- An open tray on the upper arm of a rover, for small items while the arm lies stowed: up to 0.3 kg, on an area of at least 130 x 85 mm and 40 mm deep.
- Datum: shoulder axis at x 0; the arm's side face at y 0; its mid-height at z 0.
- The arm is a tube 32 mm wide (y 0 to 32) and 40 mm high. In its top are M4 rivet nuts at x 105 and 190, y 16, with heads 9 mm across and 0.8 mm high.
- The shoulder housing reaches to x 64, and an electronics box begins at x 220.
- Cables cross below z -50.
- Jolts of 5 g, sun, dust.
- One a year.

The tray hangs beside the arm and hooks over its top. Its side wall lies against the tube and takes the tilt, while two M4 screws in the top flange hold it down. The flange is 14 mm high and hollow between the screws. The heads sit in 8 mm counterbores.

Rivet nuts stand proud of the tube, so the flange has 9.6 mm recesses, 0.8 mm deep, underneath. It then bears on the nuts' heads as well as on the tube.

The body and the flange end at x 219.5, which leaves a gap of 0.5 mm to the electronics box: if they ran on to x 220, a print that comes out a few tenths long would jam against it. Inside, the tray measures 140 × 94 mm and is 45 mm deep, with 2.4 mm walls and floor. The walls run on below the floor to z -47, which stays clear of the cables. For one piece a year I print it in ABS, upside down and with support. Bare ABS turns brittle in the sun, so the print is sanded and gets two coats of opaque, water-based acrylic paint, inside and out. The faces against the tube and the electronics box lie in the shade and stay bare, which keeps their fit.

The part in CadQuery (millimetres):

```python
"""Arm tray, printed in ABS and painted against the sun."""

import cadquery as cq

BEAM_W = 32
BEAM_H = 40
BOX_X, BOX_W, BOX_LOW, BOX_TOP, BOX_WALL, BOX_FLANGE = (75, 220, 355), 99, -47, 45, 2.4, 14
BOX_SCREW_X, RIVET_HEAD = (105, 190, 250, 325), 0.8
BOX_GAP = 0.5  # to the electronics box, for a print that comes out long
CLEAR = {3: 3.4, 4: 4.5, 5: 5.5, 6: 6.6}  # ISO 273


def block(xs, ys, zs, radius=0):
    body = cq.Workplane("XY", origin=(xs[0], ys[0], zs[0])).box(
        xs[1] - xs[0], ys[1] - ys[0], zs[1] - zs[0], centered=False
    )
    return body.edges("|Z").fillet(radius) if radius else body


BOX_SCREWS = [(x, BEAM_W / 2) for x in BOX_SCREW_X]


def box_half(x0, x1, top, floor):
    """The tray's body with its pocket, and the flange that lies on the arm's tube."""
    w = BOX_WALL
    flange_top = BEAM_H / 2 + BOX_FLANGE
    screws = [q for q in BOX_SCREWS if x0 < q[0] < x1]
    return (
        block((x0, x1), (-BOX_W, 0), (BOX_LOW, top), 2)
        .union(block((x0, x1), (-3, BEAM_W), (BEAM_H / 2, flange_top)))
        .cut(block((screws[0][0] + 8, screws[1][0] - 8), (1, BEAM_W - w), (BEAM_H / 2, flange_top - w), 1))
        .cut(block((x0 + w, x1 - w), (w - BOX_W, -w), (floor, top), 1))
        .copyWorkplane(cq.Workplane("XY", origin=(0, 0, flange_top)))
        .pushPoints(screws)
        .cboreHole(CLEAR[4], 8, 4, BOX_FLANGE)
        .copyWorkplane(cq.Workplane("XY", origin=(0, 0, BEAM_H / 2)))
        .pushPoints(screws)
        .circle(9.6 / 2)
        .cutBlind(RIVET_HEAD)  # it bears on the heads of the rivet nuts
    )


w, x0, x1 = BOX_WALL, BOX_X[0], BOX_X[1] - BOX_GAP
result = box_half(x0, x1, BOX_TOP, 0).cut(
    block((x0 + w, x1 - w), (w - BOX_W, -w), (BOX_LOW, -w), 1)
)
```
